Two motor controllers sit inside a drone's sealed hull and together give off 55 W in a loaded hover; this piece closes a hatch in the belly and carries that heat outside, at no more than 40 K above the air. From the middle of its upper face, the hatch measures 50 x 176 mm and the sealing ring round it 72 x 200 mm, with M3 inserts at 30.5 mm to each side and at 31 and 93 mm fore and aft. A foam gasket lies between. The controllers, each 38 mm wide and 67 mm long, stand in line on the face. Their M3 screws come down on the centre line at 12 and 60 mm fore and aft, and reach 5 mm below the face. The underside meets rain, and air stirred by rotors whose discs pass about 110 mm to the side. 120 a year.

At 120 pieces a year a stock finned section in 6063-T6 is the easy way: saw it to 200 mm, then drill and tap in a jig.

The plate is 72 mm wide and 3 mm thick, flat on top for controllers and gasket. Nine fins, 12 mm deep and 1.5 mm thick, hang below. With the plate's underside they give about 0.058 m², so 55 W at 40 K needs 24 W/m²K. Still air gives less, so this relies on the stirred air and is to be tested.

A 3 mm plate is too thin for the controllers' screws, and a through hole would leak. A central rib, 7 mm wide, makes 9 mm of depth there, so the M3 threads are 6 mm deep and stay blind.

The outer fins end 26.75 mm from the middle, which leaves room for the hatch screws' heads at 30.5 mm.

CAD program (FreeCAD, mm):

```python
"""Heat sink."""

import FreeCAD as App
import Part
from FreeCAD import Vector

SINK = (72, 200, 2)
SINK_T = 3
SINK_FIN, SINK_FIN_X, SINK_RIB = (1.5, 12), (-26, -20, -14, -8, 0, 8, 14, 20, 26), (7, 6)
SINK_SCREW_X, SINK_SCREW_Y, SINK_THREAD = 30.5, (31, 93), 6
ESC_Y = 36
ESC_PITCH = 48
CLEAR = {2.5: 2.9, 3: 3.4, 4: 4.5, 5: 5.5}
PITCH = {2.5: 0.45, 3: 0.5, 4: 0.7, 5: 0.8}
DOWN = Vector(0, 0, -1)


def corners(x, y):
    return [(x, y), (-x, y), (-x, -y), (x, -y)]


SINK_SCREWS = [at for y in SINK_SCREW_Y for at in corners(SINK_SCREW_X, y)]
ESC_SCREWS = [(0, i * ESC_Y + j * ESC_PITCH / 2) for i in (-1, 1) for j in (-1, 1)]  # on a heat sink


def tapped(at, d, depth):
    """A blind tapped hole below the place given: the thread, and three pitches of tap drill with its point."""
    core = d - PITCH[d]
    thread = Part.makeCylinder(d / 2, depth, at, DOWN)
    drill = Part.makeCylinder(core / 2, 3 * PITCH[d], at + DOWN * depth, DOWN)
    point = Part.makeCone(core / 2, 0, 0.3 * core, at + DOWN * (depth + 3 * PITCH[d]), DOWN)
    return thread.multiFuse([drill, point])


def rod(at, d, length):
    """A round hole, from the place given down."""
    return Part.makeCylinder(d / 2, length, at, DOWN)


def sink_stock():
    """A stock profile, fins down, with a rib for the controllers' screws."""
    bars = []
    for (width, height), places in (((SINK[0], 0), [0]), (SINK_RIB, [0]), (SINK_FIN, SINK_FIN_X)):
        for x in places:
            corner = Vector(x - width / 2, -SINK[1] / 2, -SINK_T - height)
            bars.append(Part.makeBox(width, SINK[1], SINK_T + height, corner))
    return bars[0].multiFuse(bars[1:]).removeSplitter()


sink = sink_stock()
for x, y in SINK_SCREWS:
    sink = sink.cut(rod(Vector(x, y, 0), CLEAR[3], SINK_T))
for x, y in ESC_SCREWS:
    sink = sink.cut(tapped(Vector(x, y, 0), 3, SINK_THREAD))

result = sink
Part.show(result)
```
